A humanoid robot of up to 50 kg walks on flat metal feet and needs grip and some cushioning under them, on dry concrete, boards and rubble. The foot's underside is a flat plate of 145 x 216 mm with its corners cut off by 18 mm. Six M4 countersunk screws enter it from below, on a 44 mm circle whose centre lies on the foot's middle line across, 14.5 mm to the inner side of the plate's centre. They must stay reachable with a key. The foot may stand up to 10 mm off the floor. We make 40 feet a year.

Natural rubber grips dry floors well, and a flat pad can be cut straight from sheet and glued on. I take 6 mm. Flat on the floor the load is small: 50 kg over about 28,000 mm² is 0.017 MPa. Tipping onto the toe leaves perhaps a 10 mm strip, 106 mm long, and that still sees only about 0.5 MPa.

The outline stays 3 mm inside the plate all round, so the metal edge and not the glue line meets an obstacle from the side. That gives 139 x 210 mm, with the corners cut to match.

Six 10 mm holes sit over the screws. The heads are 9 mm across, so they come out with the pad still glued in place.

The model, in FreeCAD:

```python
"""Sole. The origin lies on the floor, under the centre of the screws' circle; x points to the foot's outer side, z up."""

import math
import FreeCAD as App
import Part
from FreeCAD import Vector


def sin(degrees):
    return math.sin(math.radians(degrees))


def cos(degrees):
    return math.cos(math.radians(degrees))


def ring(diameter, count, z, start=0):
    return [Vector(diameter / 2 * cos(start + k * 360 / count), diameter / 2 * sin(start + k * 360 / count), z) for k in range(count)]


FOOT_LENGTH, FOOT_WIDTH, FOOT_OUT, FOOT_CORNER = 216, 145, 14.5, 18
SOLE = 6
SOLE_INSET = 3
FOOT_SCREWS = ring(44, 6, SOLE)


def round_bar(diameter, z0, z1, at=((0, 0),)):
    bars = [Part.makeCylinder(diameter / 2, abs(z1 - z0), Vector(p[0], p[1], min(z0, z1))) for p in at]
    return Part.makeCompound(bars)


def octagon(width, height, corner, at=(0, 0)):
    x, y = width / 2, height / 2
    points = [
        (x, y - corner), (x - corner, y), (corner - x, y), (-x, y - corner),
        (-x, corner - y), (corner - x, -y), (x - corner, -y), (x, corner - y),
    ]
    points = [Vector(at[0] + px, at[1] + py, 0) for px, py in points]
    return Part.Face(Part.makePolygon(points + points[:1]))


def foot_outline(inset):
    return octagon(FOOT_WIDTH - 2 * inset, FOOT_LENGTH - 2 * inset, FOOT_CORNER - inset / 2, (FOOT_OUT, 0))


sole = foot_outline(SOLE_INSET).extrude(Vector(0, 0, SOLE))
sole = sole.cut(round_bar(10, 0, SOLE, FOOT_SCREWS))  # lets the foot's screws out

result = sole
Part.show(result)
```
